Once its screws are out, a sealed service cover has to be drawn off its foam by hand, often a gloved and muddy one. Design the handle.

It is fixed to the cover's flat outer face by two M4 screws, 120 mm apart on a level line, into nuts already in the cover. Nothing may stand more than 17 mm proud of that face, or it will catch where the vehicle's cage no longer shields it. The heads of the cover's own upper screws lie 168 mm apart, 13 mm above your screw line, and are 7.6 mm across; a hex key must still reach them.

Allow for a 100 N tug. It lives outdoors and gets hosed. Thirty a year.

With only 17 mm of depth, a bow handle leaves no room for a hand, but fingertips can hook behind a lip. I fold a Z from 1.5 mm 304 sheet: a flange 20 mm high against the cover, a short web outward, and a lip 14 mm down. It stands 14.8 mm proud and leaves 13 mm behind the lip. That is enough for fingertips, though tight in thick gloves.

At 152 mm long it takes several fingers and ends 4 mm short of the cover's screw heads. The two 4.5 mm holes lie in the flange, above the web, where a key reaches them straight from outside.

A 100 N tug on the lip's edge, 27 mm below the screws, bends the flange there by 2.7 N·m. That is 50 MPa over the full length, and more close to the screws. The part is tumbled to take the edges off and passivated, so there is no paint to wear through.

The part in FreeCAD (millimetres):

```python
"""Pull. A drawer pull, folded as a Z.

Z points outward from the cover's face at Z = 0, and Y points up. Y = 0 is the middle of the web's thickness, 13 mm below the screw line.
"""

import FreeCAD as App
import Part
from FreeCAD import Vector

HATCH_AT = (220, 390)
PULL_L, PULL_T, PULL_UP, PULL_OUT, PULL_DOWN, PULL_Z, PULL_PITCH = 152, 1.5, 20, 14, 14, 412, 120
CLEAR = {3: 3.4, 4: 4.5, 5: 5.5, 6: 6.6, 8: 9, 10: 11, 12: 13.5}  # ISO 273 clearance holes


def round_bends(shape, corners, radius):
    """Round the edges along X that pass through these (y, z) corners."""
    places = [Vector(0, y, z) for y, z in corners]
    edges = [e for e in shape.Edges if any(e.CenterOfMass.distanceToPoint(p) < 1e-4 for p in places)]
    return shape.makeFillet(radius, edges)


def cut_through(shape, d, places, reach):
    holes = [Part.makeCylinder(d / 2, 2 * reach, Vector(x, y, -reach)) for x, y in places]
    return shape.cut(holes)


def on_panel(places, middle):
    return [(middle[0] - y, z - middle[1]) for y, z in places]


def pull_screws():
    return [(HATCH_AT[0] + s * PULL_PITCH / 2, PULL_Z + PULL_UP - 7) for s in (-1, 1)]


half = PULL_T / 2
outside = [(-half, 0), (half, PULL_OUT + half)]
inside = [(half, PULL_T), (-half, PULL_OUT - half)]
outline = [
    (PULL_UP, 0),
    outside[0],
    inside[1],
    (-PULL_DOWN, PULL_OUT - half),
    (-PULL_DOWN, PULL_OUT + half),
    outside[1],
    inside[0],
    (PULL_UP, PULL_T),
]
points = [Vector(-PULL_L / 2, y, z) for y, z in outline]
section = Part.Face(Part.makePolygon(points + points[:1]))

pull = section.extrude(Vector(PULL_L, 0, 0))
pull = round_bends(pull, inside, PULL_T)
pull = round_bends(pull, outside, 2 * PULL_T)
pull = cut_through(pull, CLEAR[4], on_panel(pull_screws(), (HATCH_AT[0], PULL_Z)), PULL_T)

result = pull
Part.show(result)
```
